Please design the front wall of a flameproof box, 50 a year. Nearly everything that enters the robot from the front comes through it.

Origin: centre plane, at the top of the base plate. x to the robot's right, z up.

- The side walls butt against its back, with their outer faces at x = ±190. The lid's rim lies at z = 160.
- Threaded bosses pass through it:
  - 30 mm body: gas detector (65, 100), key switch (-45, 100)
  - 24 mm body: sensor leads (±150, 53)
  - 20 mm body: lidar cable (-80, 33), breathers (±30, 23)
- Its outer face carries two lifting eyes at (±115, 123), each loaded with 1.7 kN, 70 mm out.

Test pressure is 10 bar. Expect water, dust and knocks.

A flat plate, 380 × 160 × 8 mm, laser-cut from S355 and welded in. The full width lets it cover the ends of both side walls, so the corner welds are reached from outside.

At 10 bar, a strip held at base and rim bends to 6 × (160²/12)/8² = 200 MPa, against 355 MPa yield. A 6 mm plate would be at yield.

Seven holes weaken such a wall only if they stay open. Each is cut 0.2 mm larger than its boss, at 30.2, 24.2 and 20.2 mm, and the boss is welded in from both sides. The bosses are there because 8 mm of plate would hold only five turns of a 1.5 mm thread.

The lowest holes keep 12.9 mm of plate above the base weld. Between the lidar's hole and the nearest breather's, 31 mm remains. The eyes are welded on and need no holes, so the pressure wall stays closed behind them.

The model, in CadQuery:

```python
"""Box front.

Drawn as seen from the front: x to the robot's left, y up from the top of the base plate, z forward from the wall's back.
The places of the entries are given with x to the robot's right and z from the ground; the base plate's top lies at BOX_Z.
"""

import cadquery as cq

WELD_PLAY = 0.2
SIDES = (-1, 1)
PLATE = 8
HULL_BOTTOM = 165
HULL_H = 139
BOX_W = 380
BOX_H = 160
SHOULDER_Z = HULL_BOTTOM + HULL_H
BOX_Z = SHOULDER_Z + PLATE
FRONT_SONAR_X, FRONT_SONAR_Z = 150, 365
BUSHING = 16
WALL_BOSS_RIM = 4
STOP_THREAD = 22
GAS_AT, KEY_AT, LIDAR_GLAND_AT = (65, 412), (-45, 412), (-80, 345)  # x and z on the front wall
BREATHER_AT, VENT_AT = (-30, 335), (30, 335)  # of the hull and of the battery, on the front wall
FRONT_ENTRIES = [(GAS_AT, STOP_THREAD), (KEY_AT, STOP_THREAD), (LIDAR_GLAND_AT, 12), (BREATHER_AT, 12), (VENT_AT, 12)]
FRONT_SONARS = [(s * FRONT_SONAR_X, FRONT_SONAR_Z) for s in SIDES]


def boss_seat(sketch, thread):
    """The hole for a wall boss, at the current place of a sketch."""
    return sketch.circle((thread + 2 * WALL_BOSS_RIM + WELD_PLAY) / 2)


def make_box_front():
    wall = cq.Workplane("XY").moveTo(0, BOX_H / 2).rect(BOX_W, BOX_H)
    for (x, z), thread in FRONT_ENTRIES + [(at, BUSHING) for at in FRONT_SONARS]:
        wall = boss_seat(wall.moveTo(-x, z - BOX_Z), thread)
    return wall.extrude(PLATE)


result = make_box_front()
```
